Upper half of the joint between an aircraft's tail boom and its foam tailplane; a lower half closes it from below. 5,000 a year, used in sunlight.

Datum: rear end of the boom, on its axis; mm aft and up.

- Boom 12 across, with an upright hole for an M2 bolt 13 ahead of the datum.
- Tailplane: chord plane through the axis, leading edge at 4, chord 97, about 8.6 thick. Holes of 5.2 at 11 and 56 on the centreline. The elevator begins at 67.
- Two 2.2 screws come up through those holes into the fin's foot, which stands on this piece at height 9, from 3 to 64 aft and 8.8 wide, and bridges the servo from 16.5 to 47.5.
- A servo, 8.4 wide, hangs through from 22 to 42. Its lugs rest at height 9, with screws at 19.7 and 44.3.
- The tailplane pushes up or down with 5.4 N, about 35 aft.
- Foam must not work loose.

Boom, tailplane, servo and fin all meet here, so one injection-moulded shell carries the four seats. ASA stands the sun, and the walls are 1.3 mm, except round the boom.

The front is half a round seat that takes the last 27 mm of the boom. It grips the first 18 mm of these and the very end, and has a pad for the bolt's head. Behind it a plate up to 49 mm wide follows the tailplane's upper face and spreads the 5.4 N. The shell is shaped to press 0.25 mm into the foam, so the joint stays tight when the foam settles.

The top is cut flat at height 9 for the fin's foot and the servo's lugs. Two hollow bosses reach down through the tailplane's holes to 2 mm below the axis. There they face the lower half's bosses, which keeps the screws from crushing the foam. Two shorter bosses with 1.7 mm pilots take the servo's screws, and a window between them passes its case. All of these lie in the direction of draw.

The seat is bored to the boom's own 12 mm. If the halves met on the axis, the bolt couldn't squeeze a boom that is a little thin, so this half's seam is cut back 0.3 mm, from the front end to the tailplane. If the first 18 mm of the seat filled the shell's full outline, they would be 1.8 mm thick at the front and up to 4 mm at the back, three times the other walls, and would sink. So their outside lies 8 mm from the axis, which leaves 2 mm, with a pad up to height 8.2 under the bolt's head. Only the last 1.3 mm of the 18 keep the full outline, as a wall that joins the seat to the hollow shell behind: that shell's inner face lies about 8.5 mm out at the sides, so without the wall it would hold the seat by a sliver at the top.

CAD program (CadQuery, mm):

```python
"""Tail bracket top. Y runs aft and Z up; the brief's datum, the boom's rear end, lies at Y = 362, Z = 0."""

import math
import cadquery as cq

DRAFT = 1
WALL = 1.3
FIT = 0.1
SQUEEZE = 0.25  # by which screwed shells press into the foam, a side
PILOT_D = 1.7
CLEAR_D = 2.4
BOSS_D = 4.4
TRAIL_EDGE = 3  # the least wall of moulded foam
POST_END = -2
SOCKET_Y = 195
BOOM_D = 12
BOOM_Y = (SOCKET_Y, 362)
TAIL_LEAD, TAIL_TRAIL, TAIL_PANEL, TAIL_THICK = 366, 463, (148, 385), 0.08
BRACKET = [(335, 7.8, 7.8, 7.8), (350, 9.5, 8.8, 8.6), (366, 11, 9.9, 9.2), (395, 11.5, 10.2, 8.8), (415, 9, 10, 7.8), (426, 6.5, 9.8, 6.4)]
BRACKET_FULL, BRACKET_ROOMS = (2.5, 2.5), [(353, BOOM_Y[1] - 1.5), (BOOM_Y[1], 424)]
BRACKET_PLATE, BRACKET_CORNER = [(9, 362), (25, 386), (22, 404), (8, 425)], 8
DECK_Z = 9
BOLT_Y = 349
BOLT_SEAT, BOLT_PAD = 8.2, 5  # height and width of the pad under the bolt's head
SEAT_D = 16  # outside of the boom's seat, which leaves a wall of 2 mm
SEAT_END = BRACKET_ROOMS[0][0] - WALL  # from here a wall of the full outline joins the seat to the hollow shell
CLAMP_GAP = 0.3  # the seam stands open, so that the bolt squeezes the boom
STACK_Y = (373, 418)
TAIL_SERVO_Y = 389
SERVO = (20, 8.4, 17)
SERVO_AXIS = 5
LUG_HOLE = 2.3
SERVO_BOSS_Z = 4.5
SIDES = (1, -1)


def tan(degrees):
    return math.tan(math.radians(degrees))


def paired(half):
    """A symmetric outline from its points on one side."""
    return half + [(-x, y) for x, y in reversed(half)]


def prism(x0, x1, y0, y1, z0, z1, draft, level=0):
    """An oblong, true at the given level, drawn out from z0 to z1; its walls lean outward from that level by the draft."""
    wires = []
    for z in [z0, level, z1] if z0 < level < z1 else [z0, z1]:
        by = abs(z - level) * tan(draft)
        corners = [(x0 - by, y0 - by, z), (x1 + by, y0 - by, z), (x1 + by, y1 + by, z), (x0 - by, y1 + by, z)]
        wires.append(cq.Wire.makePolygon(corners, close=True))
    return cq.Solid.makeLoft(wires, True)


def peg(y, d, tip, root, draft=DRAFT / 2):
    """A round boss or core pin, of diameter d at its tip and thicker toward its root."""
    long = abs(root - tip)
    return cq.Solid.makeCone(d / 2, d / 2 + long * tan(draft), long, cq.Vector(0, y, tip), cq.Vector(0, 0, math.copysign(1, root - tip)))


def airfoil(station, nose, tail, thick, grow=0, side=0):
    """A NACA four-digit section of the given thickness in mm, with a blunt trailing edge; side gives its upper or lower half."""
    def point(u, way):
        s = 0.01 * u + 0.99 * u * u
        half = 5 * thick * (0.2969 * u - 0.126 * u ** 2 - 0.3516 * u ** 4 + 0.2843 * u ** 6 - 0.1036 * u ** 8) + TRAIL_EDGE / 2 * s
        return cq.Vector(station, nose + s * (tail - nose), way * half)

    edges = []
    for way in (side,) if side else SIDES:
        points = []
        for k in range(15):
            along = (point(k / 14 + 1e-4, way) - point(k / 14, way)).normalized()
            out = cq.Vector(0, -along.z, along.y) * way if k else cq.Vector(0, -1, 0)
            p = point(k / 14, way) + out * max(grow, grow * (1 - (k / 14) ** 16))
            points.append(cq.Vector(station, p.y if k < 14 else tail, p.z))
        edges.append(cq.Edge.makeSpline(points, parameters=list(range(15))))
    if side:
        corner = cq.Vector(station, tail, 0)
        edges += [cq.Edge.makeLine(edges[0].endPoint(), corner), cq.Edge.makeLine(corner, edges[0].startPoint())]
    else:
        edges.append(cq.Edge.makeLine(edges[0].endPoint(), edges[1].endPoint()))
    return cq.Wire.assembleEdges(edges)


def tail_section(x, grow=0, side=0):
    nose = TAIL_LEAD + (TAIL_PANEL[1] - TAIL_LEAD) * abs(x) / TAIL_PANEL[0]
    return airfoil(x, nose, TAIL_TRAIL, TAIL_THICK * (TAIL_TRAIL - nose), grow, side)


def tail_panel(half, grow=0, side=0):
    return cq.Solid.makeLoft([tail_section(x, grow, side) for x in (-half, 0, half)], True)


def arch(y, half, high, full):
    """Half a superellipse from side to side, which leans in from the parting plane by the draft."""
    lean = tan(1.5 * DRAFT) * abs(high)
    turns = [k * math.pi / 400 for k in range(401)]
    rise = [math.sin(t) ** (2 / full) if 0 < k < 400 else 0 for k, t in enumerate(turns)]
    fine = [cq.Vector((half - lean * r) * math.copysign(abs(math.cos(t)) ** (2 / full), math.cos(t)), y, high * r) for t, r in zip(turns, rise)]
    run = [0]
    for a, b in zip(fine, fine[1:]):
        run.append(run[-1] + (b - a).Length)
    points = [fine[0]]
    for k in range(1, 12):
        s = run[-1] * k / 12
        i = sum(r <= s for r in run) - 1
        points.append(fine[i] + (fine[i + 1] - fine[i]) * ((s - run[i]) / (run[i + 1] - run[i])))
    points.append(fine[-1])
    ways = [cq.Vector(-lean, 0, way * high).normalized() * (run[-1] / 12) for way in SIDES]
    return cq.Edge.makeSpline(points, tangents=ways, parameters=list(range(13)), scale=False)


def even(rows, count):
    """Rows at even steps, on curves that pass through the given ones and never overshoot them."""
    steps = [math.hypot(b[0] - a[0], max(abs(v - u) for u, v in zip(a[1:], b[1:]))) for a, b in zip(rows, rows[1:])]
    rates = [[(v - u) / h for u, v in zip(a, b)] for a, b, h in zip(rows, rows[1:], steps)]
    slopes = [rates[0], *([2 * p * q / (p + q) if p * q > 0 else 0 for p, q in zip(a, b)] for a, b in zip(rates, rates[1:])), rates[-1]]
    out = []
    for i in range(count):
        s, k = i * sum(steps) / (count - 1), 0
        while k < len(steps) - 1 and s > steps[k]:
            s, k = s - steps[k], k + 1
        t, h = s / steps[k], steps[k]
        out.append([(1 + 2 * t) * (1 - t) ** 2 * a + t * (1 - t) ** 2 * h * p + t * t * (3 - 2 * t) * b + t * t * (t - 1) * h * q
                    for a, b, p, q in zip(rows[k], rows[k + 1], slopes[k], slopes[k + 1])])
    return out


def hull(rows, side=0, full=(2, 2), inset=0, count=10):
    """A smooth body along Y through rows of y, half width, top and bottom; side gives what lies above or below the chord plane."""
    wires = []
    for y, half, top, bottom in even(rows, count):
        edges = [arch(y, half - inset, top - inset, full[0]), arch(y, half - inset, inset - bottom, full[1])]
        if side:
            edges = [edges[side < 0], cq.Edge.makeLine(edges[0].startPoint(), edges[0].endPoint())]
        wires.append(cq.Wire.assembleEdges(edges))
    return cq.Solid.makeLoft(wires)


SERVO_SCREWS_X = (SERVO_AXIS + LUG_HOLE, SERVO_AXIS - SERVO[0] - LUG_HOLE)

# Half the boom's seat, and a plate that follows the tailplane
shell = (
    cq.Workplane("XY", origin=(0, 0, -20))
    .polyline(paired(BRACKET_PLATE))
    .close()
    .extrude(40)
    .edges("|Z")
    .filter(lambda e: abs(e.Center().x) > BOOM_D)
    .fillet(BRACKET_CORNER)
    .intersect(tail_panel(30, WALL - SQUEEZE, 1))
    .union(hull(BRACKET, 1, BRACKET_FULL))
)

# An even wall round the boom, whose other half goes when the seam is cut, and a pad for the bolt's head
front = cq.Workplane("XZ", origin=(0, BRACKET[0][0], 0))
shell = (
    shell.cut(prism(-20, 20, BRACKET[0][0] - 1, SEAT_END, -12, 12, DRAFT))
    .union(front.circle(SEAT_D / 2).extrude(-(SEAT_END + WALL / 2 - BRACKET[0][0])))
    .union(prism(-BOLT_PAD / 2, BOLT_PAD / 2, BOLT_Y - BOLT_PAD / 2, SEAT_END + WALL / 2, BOOM_D / 2, BOLT_SEAT, DRAFT, BOLT_SEAT))
    .intersect(prism(-40, 40, BRACKET[0][0] + 0.05, BRACKET[-1][0] - 0.05, -12, DECK_Z, -DRAFT))
    .cut(tail_panel(31, -SQUEEZE))
)

inside = cq.Workplane(obj=hull(BRACKET, 0, BRACKET_FULL, WALL))
for ends in BRACKET_ROOMS:
    shell = shell.cut(inside.intersect(prism(-20, 20, *ends, -12, DECK_Z - WALL, -DRAFT)))

shell = (
    shell.cut(front.circle(BOOM_D / 2).extrude(-(BOOM_Y[1] + 0.5 - BRACKET[0][0])))
    .cut(cq.Workplane("XY", origin=(0, BOLT_Y, -15)).circle(1.1).extrude(30))
    .intersect(cq.Workplane("XY", origin=(0, 380, CLAMP_GAP)).box(100, 120, 20, centered=(True, True, False)))
)

for y in STACK_Y:
    shell = shell.union(peg(y, BOSS_D + 0.4, POST_END, DECK_Z - 0.5)).cut(peg(y, CLEAR_D, DECK_Z, POST_END))
for x in SERVO_SCREWS_X:
    shell = shell.union(peg(TAIL_SERVO_Y - x, BOSS_D, SERVO_BOSS_Z, DECK_Z - 0.5))
    shell = shell.cut(peg(TAIL_SERVO_Y - x, PILOT_D, SERVO_BOSS_Z, DECK_Z))

well_y = TAIL_SERVO_Y - SERVO_AXIS
shell = shell.cut(prism(-SERVO[1] / 2 - FIT, SERVO[1] / 2 + FIT, well_y - FIT, well_y + SERVO[0] + FIT, 4, DECK_Z, DRAFT / 2, DECK_Z))

result = shell
```
